In a servo motor's holding brake, a friction disc must turn with the shaft yet slide freely along it. This hub links the two.
- Datum: the shaft shoulder that the hub rests against; distances run rearward.
- Shaft seat 16 mm, with a 4 × 4 × 10 mm key from 1 to 11. The key stands 1.5 mm out of the shaft.
- The disc is moulded friction lining and is weak under edge pressure. Its middle lies from 6.6 to 12.6, and its collar is 33 mm outside. Its bore will be made to fit the hub.
- An armature with an 18 mm bore starts at 13.1 and must not be touched.
- Torque 3.2 N m, either way, at standstill. Play of about 1° is allowed.
- The disc comes on from behind, inside the finished brake, and must find its way on without force.
- 10,000 a year.

The soft disc decides the form: the load has to be spread over many flanks. Sixteen teeth, 23.5 mm at the root and 27 at the tip, give 3.2 / 0.0126 = 254 N in all. Over some 3.4 mm of full engagement that is about 3 N/mm², if all teeth share it.

Such a profile, the same from end to end, is made for pressing and sintering. Teeth, chamfer and keyway come from the die, and only the bore is ground, to 0.04 mm over the shaft. The hub is then bonded, and the key takes the torque.

It is 12 mm long, enough to cover the key and reach into the disc, and stops 1.1 mm short of the armature. On the key's 6 mm of straight flank the pressure is 3200 / 8.75 / (6 × 1.5) = 41 N/mm². Above the keyway 1.7 mm of steel is left.

The last millimetre of the teeth is chamfered almost to the root. The disc's mouth is to flare over its first millimetre too, at tips and flanks; the 3.4 mm above allow for both. With a small turn, the disc drops into mesh.

CAD program (build123d, mm):

```python
"""Brake hub."""

import math
from build123d import *

SLIP = 0.04  # play of a centring fit
KEY_W = 4
KEY_HUB_DEEP = 1.8
HUB_SEAT = 16
DISC_D = 49
SPLINES = 16
SPLINE_ROOT = 23.5
SPLINE_TIP = 27
SPLINE_FOOT = 2.8
SPLINE_TOP = 1.6
BRAKE_HUB_L = 12
SPLINE_LEAD, SPLINE_LAND = 1, 0.2  # the chamfer on the teeth's rear ends: its length, and the step left at its top and foot


def polar(r, degrees):
    return r * math.cos(math.radians(degrees)), r * math.sin(math.radians(degrees))


def section(*points):
    """A half section to revolve about z, from (diameter, z) corners."""
    with BuildSketch(Plane.XZ) as half:
        with BuildLine():
            Polyline(*[(d / 2, z) for d, z in points], close=True)
        make_face()
    return half.sketch


def spline(play=0):
    """The outline of the brake hub's teeth."""
    root, tip, foot, top = SPLINE_ROOT / 2 + play, SPLINE_TIP / 2 + play, SPLINE_FOOT / 2 + play, SPLINE_TOP / 2 + play
    corners = ((root, -foot), (tip, -top), (tip, top), (root, foot))
    with BuildSketch() as teeth:
        Polygon(*[polar(r, 360 * k / SPLINES + math.degrees(y / r)) for k in range(SPLINES) for r, y in corners], align=None)
    return teeth.sketch


with BuildPart() as hub:
    with BuildSketch():
        add(spline())
        Circle((HUB_SEAT + SLIP) / 2, mode=Mode.SUBTRACT)
        Rectangle(HUB_SEAT / 2 + KEY_HUB_DEEP, KEY_W, align=(Align.MIN, Align.CENTER), mode=Mode.SUBTRACT)
    extrude(amount=BRAKE_HUB_L)
    low = BRAKE_HUB_L - SPLINE_LEAD
    revolve(section((SPLINE_ROOT + 2 * SPLINE_LAND, BRAKE_HUB_L), (SPLINE_TIP - 2 * SPLINE_LAND, low), (DISC_D, low), (DISC_D, BRAKE_HUB_L)), Axis.Z, mode=Mode.SUBTRACT)

result = hub.part
```
